Wanted: a drive tyre for a robotic mower that works unattended on wet turf, where a puncture would strand it. The rim's radius, measured from the axle, grows from 191 mm at its outer edge to 192 at the inner one; from the tyre's middle plane the rim ends 46 mm outward, and a flange of 197 mm radius stands 48 mm inward. Eight barbs, about 3 mm high, 20 wide and 2.5 thick, stand on the rim 36 mm inward, each with a narrow ramp that fades out over 32 mm toward the outer edge. The axle runs 216 mm above the ground, each wheel carries 350 N and up to 45 N m at 1 m/s, and 1,000 tyres are needed a year.

A solid tyre cannot puncture, and at 350 N and walking pace it does not need air. Natural rubber is tough and grips wet ground. The tyre is pressed in a mould whose four segments draw off the tread.

The body is 96 mm wide and about 22 mm thick under the tread. Its bore is 1.5 mm smaller in radius than the rim, a stretch of 0.8%, so it grips all round. Pockets in the bore take the eight barbs, which stop it creeping round the rim or walking off the open side. The rim's flange stops it on the other.

The tread has 28 lugs in each of four rows, 4 mm high. On either side of a middle groove the two rows are staggered by half a pitch, so one lug takes over about 7 mm after the last one ends and the tyre runs more evenly. Lug sides slope at 25°, which sheds clippings. With the rubber's give, the slope also lets each segment draw off.

The part in CadQuery (millimetres):

```python
"""Tyre."""

import cadquery as cq

AXLE_Z = 216
TYRE_W, LUG_H, LUGS = 96, 4, 28
RIM_R = 191
SPOKES = 8
TYRE_STRETCH, BARB_Z, BARB_W = 1.5, -36, 20


def half_section(points):
    """The face to revolve about z, from (radius, z) corners."""
    return cq.Workplane("XZ").polyline(points).close()


RIM_TAPER = 1


def rim_barbs():
    """A ledge and a ramp between each two spokes lock the tyre against sliding off and against turning"""
    base = cq.Workplane("XY", origin=(RIM_R, 0, BARB_Z))
    ramp = base.rect(7.6, 3).workplane(offset=32).rect(0.8, 2).loft()
    ledge = base.rect(8, BARB_W).extrude(2.5, taper=5)
    barb = ramp.union(ledge).val()
    return cq.Workplane("XY").newObject(
        [barb.moved(cq.Location((0, 0, 0), (0, 0, 1), (k + 0.5) * 360 / SPOKES)) for k in range(SPOKES)]
    )


def make_tyre():
    """Two rows of lugs beside a middle groove, and blocks on both shoulders; stretched onto the rim."""
    half, crown, bore = TYRE_W / 2, AXLE_Z - LUG_H, RIM_R - TYRE_STRETCH
    side = [(crown - 5, half), (crown, half - 5), (crown, 5), (crown - 5, 3)]
    lug = (
        cq.Workplane("YZ", origin=(crown - 1, 0, 0))
        .sketch()
        .rect(22, 22)
        .vertices()
        .fillet(6)
        .finalize()
        .extrude(LUG_H + 2, taper=25)
        .intersect(cq.Workplane("XY").cylinder(30, AXLE_Z).rotate((0, 0, 0), (0, 0, 1), 180))
        .val()
    )
    rows = ((-31.5, 0), (-16.5, 0.5), (16.5, 0), (31.5, 0.5))
    lugs = cq.Workplane("XY").newObject(
        [
            lug.moved(cq.Location((0, 0, z), (0, 0, 1), (k + shift) * 360 / LUGS))
            for z, shift in rows
            for k in range(LUGS)
        ]
    )
    return (
        half_section([(bore, half), *side, *[(r, -z) for r, z in side[::-1]], (bore + RIM_TAPER, -half)])
        .revolve(360, (0, 0, 0), (0, 1, 0))
        .cut(rim_barbs())
        .union(lugs)
    )


result = make_tyre()
```
